The backbone of a 48-channel pipetting head: it hangs on a lift's saddle and carries everything else. Datum: the saddle's front face, midway between its two dowels.

- Saddle: 5 mm dowels 22 to each side; M4 threads 22 to each side, 24 above and below. The head must come off.
- Pump block: 78 wide, 10 high, underside 72 below the datum, rear face 13 forward. M4 threads in its rear at 11 and 31 to each side, 67 below.
- Motor shelf: rear face 16 forward; M4 threads 25 to each side, 12.5 below.
- Cable chain hanger: M3 screws 12 and 26 left, 8 forward, on a face 47 above.
- A sheet cover closes on both sides, 39 out, with M3 screws.

Pressing on tips pushes the pump block up with 330 N, 52 forward of the saddle. Quantity: 200 a year.

I mill this from 6061 as one plate, 78 × 119 × 16 mm. The saddle side and the head side are then parallel, and that keeps the nozzles upright.

The pump block sits in a rebate 3 mm deep and 10 mm high along the lower edge. Its ceiling takes the upward push over 78 × 3 mm, at 1.4 MPa, so the block's four screws aren't loaded in shear. The plate is weakest here: 13 mm thick, and about 48 mm wide between the four counterbores. Bending gives 6 × 330 × 45.5 / (48 × 13²) = 11 MPa.

Screws into the saddle go in from the front, those for block and shelf from the back. All heads are sunk and leave 8 mm of metal under them. The dowel holes are reamed to 5.02 mm, so the head slides off its pins. Pins of 5 m6 have only about 0.01 mm of play in them, so I bore these holes with plate and saddle clamped together, and the two stay a pair. The cover's M3 threads are in the side edges, the hanger's in the top.

The model, in CadQuery:

```python
"""Head plate. The origin lies 52 in front of the brief's datum and 85 below it; x points forward, y right, z up."""

import cadquery as cq

PITCH = {2: 0.4, 2.5: 0.45, 3: 0.5, 4: 0.7, 5: 0.8, 8: 1.25}
CLEAR = {2: 2.4, 2.5: 2.9, 3: 3.4, 4: 4.5, 5: 5.5}
CAP_HEAD = {2: 3.8, 2.5: 4.5, 3: 5.5, 4: 7, 5: 8.5}


def both(size, middle=0):
    return middle - size, middle + size


SADDLE_L = 62
HORN = 8
SADDLE_HOME = SADDLE_L / 2 + HORN
SADDLE_TAPS = [(y, z) for y in both(22) for z in both(24)]
DOWELS = [(y, 0) for y in both(22)]
DOWEL_D = 5
DOWEL_SLIP = DOWEL_D + 0.02
LIFT_Z, LOWERED = 217, 39
HEAD_BACK, HEAD_FACE, HEAD_HALF, HEAD_TOP, HEAD_GRIP, REBATE, NOZZLE_Z = -52, -36, 39, 132, 8, 3, 54
PUMP_LOW = 13
PUMP_TOP = 23
GLAND_T = 5
DRAW = 8.5
EJECT = 8
BUSH_L = 24
BUSH_LOW = PUMP_TOP + GLAND_T + EJECT
SHELF_LOW, SHELF_T = BUSH_LOW + BUSH_L + DRAW, 8
BLOCK_TAPS = [((PUMP_LOW + PUMP_TOP) / 2, y) for y in (*both(11), *both(31))]
SHELF_TAPS = [(SHELF_LOW + SHELF_T / 2, y) for y in both(25)]
SHROUD_X = HEAD_FACE - 4
SHROUD_LEFT, SHROUD_RIGHT = (108, 125), (28, 100)  # on the left, the arm that carries the lift is in a key's way lower down
HANGER_TAPS = [(HEAD_BACK + 8, y) for y in (-26, -12)]


def tapped(body, face, points, size, depth):
    return (
        body.copyWorkplane(face)
        .pushPoints(points)
        .hole(size, depth)
        .pushPoints(points)
        .hole(size - PITCH[size], depth + 3 * PITCH[size])
    )


thick = HEAD_FACE - HEAD_BACK
saddle_z = LIFT_Z - SADDLE_HOME - LOWERED - NOZZLE_Z

top = cq.Workplane("XY", origin=(0, 0, HEAD_TOP))
front = cq.Workplane("YZ", origin=(HEAD_FACE, 0, saddle_z))
rear = cq.Workplane("ZY", origin=(HEAD_BACK, 0, 0))
left = cq.Workplane("XZ", origin=(0, -HEAD_HALF, 0))
right = cq.Workplane("ZX", origin=(0, HEAD_HALF, 0))

plate = cq.Workplane("XY", origin=(HEAD_BACK, -HEAD_HALF, PUMP_LOW)).box(
    thick, 2 * HEAD_HALF, HEAD_TOP - PUMP_LOW, centered=False
)
plate = tapped(plate, top, HANGER_TAPS, 3, 7.5)

# the pump block's register
register = cq.Workplane("XY", origin=(HEAD_FACE - REBATE, -HEAD_HALF, PUMP_LOW)).box(
    REBATE, 2 * HEAD_HALF, PUMP_TOP - PUMP_LOW, centered=False
)
plate = plate.cut(register)

plate = (
    plate.copyWorkplane(front)
    .pushPoints(SADDLE_TAPS)
    .cboreHole(CLEAR[4], CAP_HEAD[4] + 0.6, thick - HEAD_GRIP, thick)
    .pushPoints(DOWELS)
    .hole(DOWEL_SLIP, thick)
)
plate = (
    plate.copyWorkplane(rear)
    .pushPoints(BLOCK_TAPS)
    .cboreHole(CLEAR[4], CAP_HEAD[4] + 0.6, thick - REBATE - HEAD_GRIP, thick)
    .pushPoints(SHELF_TAPS)
    .cboreHole(CLEAR[4], CAP_HEAD[4] + 0.6, thick - HEAD_GRIP, thick)
)
plate = tapped(plate, left, [(SHROUD_X, z) for z in SHROUD_LEFT], 3, 6.5)
plate = tapped(plate, right, [(z, SHROUD_X) for z in SHROUD_RIGHT], 3, 6.5)

result = plate
```
